Control levers are clamped to both faces of a 3 mm twin-wall control surface by two 2 mm thread-forming screws, 8 mm apart. The surface's hollow flutes would collapse under the screws, so something solid has to fill the sheet between the two PVC feet. Each foot measures 21.5 x 10 mm and must still rest on sheet all round. Under one of the feet lies a hinge film 0.125 mm thick, cut out round whatever fills the sheet. The sheet's thickness strays by 0.15 mm either way. The screws pass freely through the foot under their heads and should bite from here on, into the other foot. An aircraft has three such surfaces, and one aircraft is built each year.

The block is as high as its own sheet, nominally 3 mm, so the screws can squeeze the surface only by the film's 0.125 mm before the foot meets solid plastic. A block of 3 mm doesn't suit every sheet: on one of 3.15 mm the squeeze grows to 0.275 mm, and on one of 2.85 mm the foot stands on the block, 0.025 mm clear of the film, and clamps nothing. So I saw each block 3.3 mm high and rub it down to the measured thickness of its own sheet before it is cemented in.

I saw it from PVC strip, 5 mm wide, in 13 mm lengths. PVC cements to the PVC foot and takes a formed thread. At that size it leaves about 2 mm of foot or more on every side to rest on the sheet, even with some play round the block.

Two 1.6 mm holes, 8 mm apart, are drilled through. The 2 mm screws form their thread in them, and 1.7 mm of plastic remains around each hole at the sides and ends, enough to keep the block from splitting.

The part in build123d (millimetres):

```python
"""Horn spacer."""

from build123d import *

SHEET = 3  # nominal; each block is sawn 3.3 high and rubbed down to its own sheet
HORN_SCREWS = (6, 14)
HORN_PILOT = 1.6
SPACER_LENGTH, SPACER_WIDTH = 13, 5  # a sawn block in the sheet between the feet, so that the screws don't crush the flutes
SPACER_PITCH = HORN_SCREWS[1] - HORN_SCREWS[0]
UP = (Align.CENTER, Align.CENTER, Align.MIN)

with BuildPart() as spacer:
    Box(SPACER_LENGTH, SPACER_WIDTH, SHEET, align=UP)
    with GridLocations(SPACER_PITCH, 0, 2, 1):
        Hole(HORN_PILOT / 2)

result = spacer.part
```
